An absolute encoder in a robot's wrist works only if its magnet disc, 20.4 × 33.6 × 1.3 mm, runs 0.4 mm from the reader chip, and added-up tolerances would spoil that gap. Design the disc's carrier so that the gap can be set by hand during assembly. It goes on an 11.99 mm axle that turns at up to 180°/s. Heights are from the circuit board's underside: the chip hangs 0.9 mm down, a fast-spinning part lies 4.7 mm down, and the axle ends 5.4 mm up. The board is 1.6 mm thick and has a 19.6 mm hole round the axle. It is already in place when the gap is set, and keys reach in only from above it; on the chip's side the housing's wall ends more than 15 mm below the board, so a thin foil can be slid in under it from there. 18,000 a year.

The gap is set, not stacked: the hub slides on the axle until the disc nips a 0.4 mm foil against the chip, and is then locked. That has to happen with the board fitted, so a boss 18 mm across stands up through the board's hole with 0.8 mm to spare. Two M2 set screws sit in it 2 mm above the board, where a key can reach them.

The bore is 12.02 mm and 9 mm long, enough to slide without tilting much. Below, the disc rests on a flange 1 mm thick, centred by a pilot 0.9 mm high. Under the flange, 1.1 mm is left above the spinning part for adjustment.

I turn it from 6061 bar, with ring seat and bore in one chucking so that the disc runs true.

The model, in CadQuery:

```python
"""Small axle hub, the right way up; z = 0 lies 29 mm below the circuit board's underside."""

import math
import cadquery as cq

SLIP = 0.015
BEARING_PLAY = 0.01
LEAD = 0.5
SHIELD_T = 4
BOARD_T = 1.6
LOW_POST = 18
STAR_T = 1.5
STAR_LIFT = 0.6
SHIM_T = 0.5
READER_T = 0.9
TRACK_SPACING = 3.6  # iC-MU and iC-MU150 have two rows of Hall sensors so far apart, one to each side of the chip's centre: the outer reads the master track, the inner the nonius track
NONIUS_GAP, HUB_ROOM = 0.4, 1.1  # the gap is set on a feeler foil by sliding the axle hub, which has this room below it
NONIUS_W, NONIUS_T, HUB_PLATE, HUB_PILOT = 6.6, 1.3, 1, 0.9  # magnet ring of the output's encoder
TAIL_W, SET_M, SET_L, SET_ANGLES = 4, 2, 3, (145, 215)  # the axle's bearing and the set screws of the encoder hubs

axle_r = 6  # output flange
deck = 7  # housing
clip_t, wave_h = 1, 1.5  # brake
pole_pairs, pole_length = 32, 1.5  # output's encoder

shield_top = deck + SHIELD_T
star = shield_top + STAR_LIFT
shim = star + STAR_T + wave_h
clip = shim + SHIM_T
shaft_end = clip + clip_t + 3.5
tail = shaft_end + 0.7
board = shield_top + LOW_POST
nonius = board - READER_T - NONIUS_GAP - NONIUS_T
master_track_r = pole_pairs * pole_length / math.pi  # the reader's pole length holds on this track
between_tracks = round(master_track_r - TRACK_SPACING / 2, 1)  # radius of the reader's centre, and of the middle of the disc's face
axle_top = board + BOARD_T + 3.8
axle_screws = board + BOARD_T + 2

boss, pilot, rim, under = axle_r + SET_L, between_tracks - NONIUS_W / 2 - SLIP, between_tracks + NONIUS_W / 2 - LEAD, nonius - HUB_PLATE
bore, floor = axle_r + BEARING_PLAY, tail + TAIL_W + HUB_ROOM

# The outside from the top to the rim's lower edge, and the inside from there up into the bore
outside = [(boss, axle_top), (boss, nonius + HUB_PILOT), (pilot, nonius + HUB_PILOT), (pilot, nonius), (rim, nonius), (rim, under)]
inside = [(bore + 0.3, floor), (bore, floor + 0.3), (bore, axle_top)]

hub = (
    cq.Workplane("XZ")
    .polyline([*outside, *inside])
    .close()
    .revolve(360, (0, 0, 0), (0, 1, 0))
)

set_screw = (
    cq.Workplane("YZ", origin=(axle_r - LEAD, 0, axle_screws))
    .circle(SET_M / 2)
    .extrude(SET_L + 1)
)
for angle in SET_ANGLES:
    hub = hub.cut(set_screw.rotate((0, 0, 0), (0, 0, 1), angle))

result = hub
```
